Needed: 30 a year of a part that fills the space between an underwater robot's two plates under its tether anchor, so that a jerk does not fold them.

Datum: the centre of an M5 bolt that passes through both plates; y runs toward the tether.

- The plates are 8 mm HDPE, 24 apart.
- The anchor's two legs pass through at y = 42 and 66, in sleeves 10 in diameter.
- The tether jerks with 700 N along y, 26 above the upper plate's underside.
- The plates narrow to a tongue, ±16 wide, that ends at y = 78. On the other side a slot in the upper plate begins at y = -15.
- Cables rise on both sides up to y = 37. Their nearest skin is 13.8 from the centreline at the lower plate and 11.1 at the upper, and they must not rub.
- Sea water, for years.

The jerk tips the anchor: 700 N × 26 mm over legs 24 apart pushes down with about 760 N at the rear leg and pulls up as much at the front. Without a solid filling, the thin plates would bend toward each other.

Acetal plate takes this. It creeps less than the HDPE round it and does not corrode. Spread over a 16 mm circle less the hole, 760 N is 6 MPa. It is faced to 24 mm from 25 mm sheet, then the outline and the holes are milled.

One block joins all three holes: 5.5 for the bolt, 10.2 for each sleeve. It runs from y = -8 to 76, inside the tongue. Round the sleeves it is 20 wide, which leaves 4.9 of wall. Toward the bolt it narrows to 14, giving the cables nearly 7 mm where they start to rise. At the top they lean in to about 1 mm, which has to be checked with the cables in place. Its corners are R4, so a cable that touches one is not cut.

CAD program (build123d, mm):

```python
"""Anchor block. The M5 bolt, the brief's datum, stands here at y = 262; z = 0 is the lower plate's upper face."""

from build123d import *

SIDES = (-1, 1)
CLEAR = {3: 3.4, 4: 4.5, 5: 5.5, 8: 9, 10: 10.2}  # clearance holes
GAP = 24  # between the plates
ANCHOR_Y = 316
ANCHOR_R = 12
SLEEVE_D = 10
BLOCK_HALF, BLOCK_Y, BLOCK_R, BLOCK_BOLT = (7, 10), (254, 287, 296, 338), 4, (0, 262)  # the block between the plates that takes the anchor's moment


def whole(half):
    return half + [(-x, y) for x, y in reversed(half)]


ANCHOR_HOLES = [(0, ANCHOR_Y + s * ANCHOR_R) for s in SIDES]


def outline(points, radius=0):
    """A closed figure of straight sides, its corners rounded."""
    with BuildSketch(mode=Mode.PRIVATE) as sketch:
        with BuildLine():
            Polyline(*points, close=True)
        make_face()
        if radius:
            fillet(sketch.vertices(), radius)
    return sketch.sketch


def anchor_block_outline():
    """Narrow where the thruster leads rise beside it."""
    return outline(whole([(BLOCK_HALF[k // 2], y) for k, y in enumerate(BLOCK_Y)]), BLOCK_R)


with BuildPart() as block:
    extrude(anchor_block_outline(), GAP, dir=(0, 0, 1))
    for d, places in ((5, [BLOCK_BOLT]), (SLEEVE_D, ANCHOR_HOLES)):
        with Locations(*places):
            Hole(CLEAR[d] / 2)

result = block.part
```
